The corner posts of a painted steel frame are open square tubes. Design a lid for their upper ends that keeps dust and wash water out for good.

The tube is 100 × 100 mm outside with a 5 mm wall. Its outer corners have a radius of 10, its inner ones 5, and the end is sawn square. Cables run past the heads of the posts, so nothing may stand out beyond the 100 mm outline, and there must be no sharp edge. The lid carries no load. The frame is painted after everything on it is joined. Four posts to a frame, 240 lids a year.

A plastic plug would be quicker to fit, but it can work loose and would have to wait until after painting. A welded steel plate is tight for good and is painted with the frame.

The plate is 96 square, 2 mm smaller than the tube on every side. That leaves a ledge on the sawn end for a small fillet weld, which stays inside the 100 outline. The plate still covers 3 mm of the 5 mm wall all round, so it lies flat without a jig while it is tacked. Its corners have a radius of 8, which keeps the ledge even round the tube's radius of 10.

With no load to carry, 3 mm is enough, and it is thick enough to take the weld without burning through. It is laser-cut from mild steel, like the tube, so the two weld readily. Tumbling takes off the sharp edges first.

CAD program (CadQuery, mm):

```python
"""Post cap."""

import cadquery as cq

POST = 100
CAP_T = 3

result = (
    cq.Workplane("XY")
    .box(POST - 4, POST - 4, CAP_T, centered=(True, True, False))
    .edges("|Z")
    .fillet(8)
)
```
